In a drone's gimbal this part hangs from the pan joint and carries the roll joint behind the camera. Datum: the pan axis and its shaft's lower face; y is aft.

- Pan shaft: 25 mm across, four M3 threads on an 18 mm circle, leads through a 9 mm bore. It stands 2 mm out of its fixed housing, which is 74 mm across.
- Roll joint: axis 150 mm down, fore and aft; rear face at y = 108 mm, body 74 mm across. Four M3 threads lie ±8.5 mm across and ±22 mm up from its axis, with 3 mm dowels at (9, −14) and (−9, 14). Leads enter at its centre and 24.5 mm above.
- Camera sweep: 106 mm about a cross axis at y = −50, 150 mm down.
- An electronics box, 68 × 56 × 20 mm, rides on this part; its leads go to both joints and must not show.
- Load: 50 N on the pan axis, through the roll joint. Flex blurs the picture.
- 50 a year.

The arm must go from above the camera to behind it, carry hidden leads and be stiff. I mill it from 6061 plate, 26 mm wide, lying on its side: a level head, a slant at 38° from upright, and a foot 12 mm thick. The slant stays well outside the camera's sweep and gives the box a flat seat. A square corner would be longer and heavier.

A duct 18 mm deep is cut from one side, which leaves an 8 mm wall and thin flanges. A sheet lid closes it. A groove in the foot leads cables on to the roll joint's centre. The load hangs some 110 mm ahead of the foot, so it bends it with about 5.7 N m. Where groove and duct meet, that makes about 15 MPa; stiffness, not strength, sets the sections.

A recess of 25.05 mm, 1 mm deep, centres the pan shaft. Its screws go in from below through 6 mm holes in the head's floor. The dowel holes are 3.02 mm, a push fit, so the roll joint comes off and returns to line.

CAD program (CadQuery, mm):

```python
"""Pan arm. y is aft and z up; the pan shaft's lower face lies at z = -100."""

import math
import cadquery as cq

PITCH = {2: 0.4, 2.5: 0.45, 3: 0.5, 4: 0.7}
CLEAR = {2: 2.4, 2.5: 2.9, 3: 3.4, 4: 4.5}
DOWEL_GRIP = 0.02
DOWEL_D = 3
DOWEL_EASY = DOWEL_D + DOWEL_GRIP
HANGER_L = 75
DAMPER_H = 12
SPIDER_Z = -HANGER_L + DAMPER_H
JOINT_D = 74
JOINT_L = 37
OUTPUT_PCD = 18
JOINT_MOUNTS = (17, 44)
PILOT = 1
JOINT_DOWELS = [(-9, -14), (9, 14)]
SHAFT_BORE = 9
OUTPUT_PILOT_D = 25.05
PAN_Z = SPIDER_Z - JOINT_L
AXIS_Z = -250
ROLL_Y = 71
PAN_ARM_W, PAN_NOSE_Y, PAN_HEAD_Z, PAN_KNEE_Y, PAN_SLANT, PAN_ARM_T, PAN_FOOT_T, PAN_ARM_WALL = 26, -31, -124, 35, 38, 15, 12, 3
PAN_NOSE_CHAMFER, PAN_TOE_R, PAN_SLOT_W, PAN_SLOT_END, PAN_SLOT_DEPTH = 2.5, 0.5, 8, 10, 1.5
PAN_DUCT, PAN_LID_SCREWS = 18, [(-25, -112), (25, -104), (114, -257)]
BOX_FROM = 96
BOX_SCREWS, BOX_LEAD, BOX_LEAD_D = [(9, -12), (9, 12)], (-1, -21), 9
RIGHT = (1, 0, 0)


def polar(r, angle):
    return r * math.cos(math.radians(angle)), r * math.sin(math.radians(angle))


def bolt_circle(d, count, first=45):
    return [polar(d / 2, first + k * 360 / count) for k in range(count)]


def corners(w, h):
    return [(x * w / 2, y * h / 2) for x in (-1, 1) for y in (-1, 1)]


def drilled(body, plane, points, d, depth):
    """Holes from the plane; a positive depth runs along its normal, a negative one against it."""
    return body.cut(cq.Workplane(plane).pushPoints(points).circle(d / 2).extrude(depth))


def tapped(body, plane, points, size, depth):
    body = drilled(body, plane, points, size, depth)
    return drilled(body, plane, points, size - PITCH[size], depth + math.copysign(2 * PITCH[size], depth))


OUTPUT_SCREWS = bolt_circle(OUTPUT_PCD, 4)
PAN_TOP = PAN_Z + PILOT
PAN_FOOT_Y = ROLL_Y + JOINT_L
SLANT_DOWN, SLANT_OUT = cq.Vector(0, *polar(1, PAN_SLANT - 90)), cq.Vector(0, *polar(1, PAN_SLANT))
BOX = cq.Plane(cq.Vector(0, PAN_KNEE_Y, PAN_HEAD_Z) + SLANT_OUT * PAN_ARM_T + SLANT_DOWN * BOX_FROM, RIGHT, SLANT_OUT)
FOOT_SCREWS = [(x, AXIS_Z + z) for x, z in corners(*JOINT_MOUNTS)]
PAN_ROOF, PAN_ANKLE, PAN_GROOVE = PAN_TOP - 5, AXIS_Z + JOINT_D / 2 + 2, (9, 8)


def slant_y(z, inside=0):
    """Where the pan arm's slanted front, or a line so far behind it, passes that height."""
    return PAN_KNEE_Y + (PAN_HEAD_Z - z) * math.tan(math.radians(PAN_SLANT)) + inside / math.cos(math.radians(PAN_SLANT))


def slant_z(y, inside):
    return PAN_HEAD_Z - (y - slant_y(PAN_HEAD_Z, inside)) / math.tan(math.radians(PAN_SLANT))


heel, toe = PAN_FOOT_Y + PAN_FOOT_T, AXIS_Z - 28
arm = (
    cq.Workplane("YZ")
    .polyline([
        (PAN_NOSE_Y, PAN_TOP), (PAN_NOSE_Y, PAN_HEAD_Z), (PAN_KNEE_Y, PAN_HEAD_Z), (slant_y(PAN_ANKLE), PAN_ANKLE),
        (PAN_FOOT_Y, PAN_ANKLE), (PAN_FOOT_Y, toe), (heel, toe),
        (heel, slant_z(heel, PAN_ARM_T)), (slant_y(PAN_TOP, PAN_ARM_T), PAN_TOP),
    ])
    .close()
    .extrude(PAN_ARM_W / 2, both=True)
)
arm = arm.edges("|X").edges(cq.selectors.NearestToPointSelector((0, PAN_KNEE_Y, PAN_HEAD_Z))).fillet(8)
arm = arm.edges("|X").edges(cq.selectors.NearestToPointSelector((0, PAN_FOOT_Y, PAN_ANKLE))).fillet(3.1)
arm = arm.edges("|X and <Z").fillet(PAN_TOE_R)
arm = arm.edges("|Z and <Y").chamfer(PAN_NOSE_CHAMFER)

floor, elbow, end, front, back = PAN_HEAD_Z + PAN_ARM_WALL, PAN_ANKLE + 2, AXIS_Z + 26, PAN_FOOT_Y + 2, PAN_FOOT_Y + PAN_FOOT_T - 2
boss_y, boss_z = PAN_LID_SCREWS[1]
duct = (
    cq.Workplane("YZ", origin=(-PAN_ARM_W / 2, 0, 0))
    .polyline([
        (PAN_NOSE_Y + 10, PAN_ROOF), (PAN_NOSE_Y + 10, floor), (slant_y(floor, 2), floor), (slant_y(elbow, 2), elbow),
        (front, elbow), (front, end), (back, end),
        (back, slant_z(back, PAN_ARM_T - 2)), (slant_y(PAN_ROOF, PAN_ARM_T - 2), PAN_ROOF), (boss_y + 3.5, boss_z),
    ])
    .threePointArc((boss_y, boss_z - 3.5), (boss_y - 3.5, boss_z))
    .close()
    .extrude(PAN_DUCT)
    .edges("|X")
    .filter(lambda e: abs(e.Center().y - front) > 0.01 or e.Center().z < end + 1)
    .fillet(3.1)
)
arm = arm.cut(duct)

groove = (
    cq.Workplane("XZ", origin=(0, PAN_FOOT_Y, 0))
    .center(0, AXIS_Z + 13)
    .slot2D(2 * 14 + PAN_GROOVE[0], PAN_GROOVE[0], 90)
    .extrude(-PAN_GROOVE[1])
)
arm = arm.cut(groove)

top = cq.Plane.named("XY", (0, 0, PAN_TOP))
head = cq.Plane.named("XY", (0, 0, PAN_HEAD_Z))
foot = cq.Plane.named("XZ", (0, PAN_FOOT_Y + PAN_FOOT_T, 0))
side = cq.Plane.named("YZ", (-PAN_ARM_W / 2, 0, 0))

arm = drilled(arm, top, [(0, 0)], OUTPUT_PILOT_D, -PILOT)
arm = drilled(arm, top, [(0, 0)], SHAFT_BORE, -7)
arm = drilled(arm, top, OUTPUT_SCREWS, CLEAR[3], -6)
arm = drilled(arm, head, OUTPUT_SCREWS, 6, PAN_ROOF - PAN_HEAD_Z)
slots = (
    cq.Workplane(head)
    .pushPoints([(x, 0) for x, _ in OUTPUT_SCREWS[:2]])
    .slot2D(2 * PAN_SLOT_END + PAN_SLOT_W, PAN_SLOT_W, 90)
    .extrude(PAN_SLOT_DEPTH)
)
arm = arm.cut(slots)
arm = drilled(arm, foot, FOOT_SCREWS, CLEAR[3], PAN_FOOT_T)
arm = drilled(arm, foot, [(-x, AXIS_Z + z) for x, z in JOINT_DOWELS], DOWEL_EASY, PAN_FOOT_T)
arm = tapped(arm, side, PAN_LID_SCREWS, 2, 5)
arm = tapped(arm, BOX, BOX_SCREWS, 3, -6)
arm = drilled(arm, BOX, [BOX_LEAD], BOX_LEAD_D, -5)

result = arm
```
